The base takes heat from a server processor into coolant and carries every other piece of a cold plate.

Datum: centre of the contact face; x across, y along.
- Outline 78 × 113 mm. Lid contact 48 × 70 mm, flat within 0.05 mm.
- 400 W; 1 l/min of water-glycol; 10.5 bar proof.
- A copper cover, 56 × 79 mm, corner radius 4, closes it for life. Ports at y ±32.2.
- M5 studs at x ±28, y ±48.
- A clip sits on top at each stud. From the stud (u to the side, v to the end): legs at u -1.7 to 0.9, v 6.8, and u -0.2 to 3.2, v -6.8. They reach 5.35 mm down, with 0.85 mm outward catches at 3.15 mm. Pegs Ø2.2 at (-8.6, -0.9) and (7.5, -0.9).
- A 1.5 mm wire passes down at u -6.4, v 7.6 and swings 30° outboard, about an axis along y at u -6.4, 0.8 mm above the base's top.
- Narrowest slot the shop cuts: 0.4 mm.
- 10,000 a year.

Heat and pressure meet in the floor, so that comes first. Copper carries the heat, and 2 mm of it is enough if the span is short. Two 2.4 mm ribs, brazed to the cover, leave 14 mm spans and 26 MPa at 10.5 bar, below soft copper's yield.

Between and beside the ribs run 54 channels, 0.4 mm wide, the shop's limit, and 2.95 mm high. They are sawn straight and run out in a 9.5 mm chamber at each end, under the ports.

Rim, ribs and fin tips lie in one plane, cut in one setting, so that the cover rests on braze foil and not on fins. The 5.5 mm thickness keeps the clip legs 0.15 mm inside the contact face. Reliefs milled from below leave a ledge for their catches. Notches in the short ends let the wires through, and a sloped cut beside each gives room for the swing. The contact face is skimmed after brazing.

The model, in CadQuery:

```python
"""Base."""

import cadquery as cq
from math import cos, radians, tan

BASE_W, BASE_L, BASE_T = 78, 113, 5.5
STUD_X, STUD_Y = 28, 48
STUD_HOLE_D = 6
NOTCH_X, NOTCH_W, NOTCH_DEPTH = 17.5, 5.7, 4.5
SHOULDER_X, SHOULDER_DEPTH = 29.7, 1
INSIDE_R = 1.6  # the cutter's corner
CORNER_CUT = 5  # on two opposite corners
STEP_X, STEP_Y, STEP_DEPTH, STEP_R = 32.5, 50.5, 3.5, 2.5
LEGS = [(1, -1.7, 2.6), (-1, -0.2, 3.4)]  # each snap leg's side of the stud, inboard edge and width
SLOT_Y, SLOT_W = 5.6, 2.6  # their slots, from the stud, with room for the bent leg
PEGS, PEG_HOLE_D = [(-8.6, -0.9), (7.5, -0.9)], 2.3  # from the stud
RELIEF_Y, RELIEF_W, RELIEF_RUN, RELIEF_DEPTH = 5.8, 4, 3.8, 2.5  # room for the snap barbs
SEAT_DEPTH, SEAT_PLAY, FOIL_T = 0.5, 0.15, 0.05
SEAT_Z = BASE_T - SEAT_DEPTH
FLOOR_T, FIN_L, BANKS, CHANNELS = 2, 54, 3, 18  # channels in each bank
CHANNEL_W, FIN_T = 0.4, 0.4
RIB_W = 2.4  # ribs between the banks tie floor to cover: 26 MPa in the floor at the proof of 10.5 bar
CHAMBER_L, CHAMBER_W, CHAMBER_R = 9.5, 50, 2.2
FIN_PITCH = CHANNEL_W + FIN_T
BANK_W = CHANNELS * FIN_PITCH - FIN_T
BANK_PITCH = BANK_W + RIB_W
CHAMBER_Y = (FIN_L + CHAMBER_L) / 2
COVER_W = 56
COVER_L = 79
COVER_R = 4
WIRE_D = 1.5
AXLE_X = -6.4
AXLE_Z = 0.8
SWING = 30
RAMP_X = STUD_X + AXLE_X + WIRE_D / 2 / cos(radians(SWING)) + AXLE_Z * tan(radians(SWING))
RAMP_Y = BASE_L / 2 - NOTCH_DEPTH + INSIDE_R


def base_blank():
    notches = (
        cq.Workplane("XY")
        .rarray(2 * NOTCH_X + NOTCH_W, BASE_L, 2, 2)
        .rect(NOTCH_W, 2 * NOTCH_DEPTH)
        .extrude(BASE_T)
        .edges("|Z")
        .fillet(INSIDE_R)
    )
    shoulders = (
        cq.Workplane("XY")
        .rarray(BASE_W, BASE_L + 2 * (NOTCH_DEPTH - SHOULDER_DEPTH), 2, 2)
        .rect(BASE_W - 2 * SHOULDER_X, 2 * NOTCH_DEPTH)
        .extrude(BASE_T)
        .edges("|Z")
        .fillet(INSIDE_R)
    )
    return (
        cq.Workplane("XY")
        .rect(BASE_W, BASE_L)
        .extrude(BASE_T)
        .cut(notches)
        .cut(shoulders)
        .edges("|Z")
        .edges(">(1,1,0) or <(1,1,0)")
        .chamfer(CORNER_CUT)
    )


# what is cut from below round one stud
corner = (
    cq.Workplane("XY", origin=(STUD_X, STUD_Y, 0))
    .circle(STUD_HOLE_D / 2)
    .extrude(BASE_T)
    .pushPoints(PEGS)
    .circle(PEG_HOLE_D / 2)
    .extrude(BASE_T)
)
for y, run, width, depth in ((SLOT_Y, 0, SLOT_W, BASE_T), (RELIEF_Y, RELIEF_RUN, RELIEF_W, RELIEF_DEPTH)):
    for side, leg_x, leg_w in LEGS:
        corner = corner.union(
            cq.Workplane("XY", origin=(STUD_X + leg_x + (leg_w - run) / 2, STUD_Y + side * y, 0))
            .slot2D(leg_w + run + width, width)
            .extrude(depth)
        )
step = (
    cq.Workplane("XY", origin=(STEP_X, STEP_Y, 0))
    .rect(BASE_W / 4, BASE_W / 4, centered=False)
    .extrude(STEP_DEPTH)
    .edges("|Z")
    .fillet(STEP_R)
)
ramp_run = BASE_T * tan(radians(SWING))
ramp = (
    cq.Workplane("XZ", origin=(0, RAMP_Y, 0))
    .polyline([(RAMP_X - ramp_run, 0), (RAMP_X + ramp_run, 0), (RAMP_X, BASE_T)])
    .close()
    .extrude(-NOTCH_DEPTH)
)
ramp_end = cq.Workplane(obj=cq.Solid.makeCone(ramp_run, 0, BASE_T, pnt=cq.Vector(RAMP_X, RAMP_Y, 0)))
corner = (
    corner.union(step)
    .union(ramp)
    .union(ramp_end)
    .mirror("XZ", union=True)
    .mirror("YZ", union=True)
)

# the seat for foil and cover: rim, ribs and fin tips in one plane
seat = (
    cq.Workplane("XY", origin=(0, 0, SEAT_Z - FOIL_T))
    .rect(COVER_W + 2 * SEAT_PLAY, COVER_L + 2 * SEAT_PLAY)
    .extrude(SEAT_DEPTH + FOIL_T)
    .edges("|Z")
    .fillet(COVER_R + SEAT_PLAY)
)

# two chambers and the channels between them
chambers = (
    cq.Workplane("XY", origin=(0, 0, FLOOR_T))
    .pushPoints([(0, -CHAMBER_Y), (0, CHAMBER_Y)])
    .rect(CHAMBER_W, CHAMBER_L)
    .extrude(BASE_T)
    .edges("|Z")
    .fillet(CHAMBER_R)
)
channels = (
    cq.Workplane("XY", origin=(0, 0, FLOOR_T))
    .pushPoints(
        [
            ((bank - (BANKS - 1) / 2) * BANK_PITCH + (channel - (CHANNELS - 1) / 2) * FIN_PITCH, 0)
            for bank in range(BANKS)
            for channel in range(CHANNELS)
        ]
    )
    .rect(CHANNEL_W, 2 * CHAMBER_Y)
    .extrude(BASE_T)
)

result = base_blank().cut(corner).cut(seat).cut(chambers).cut(channels)
```
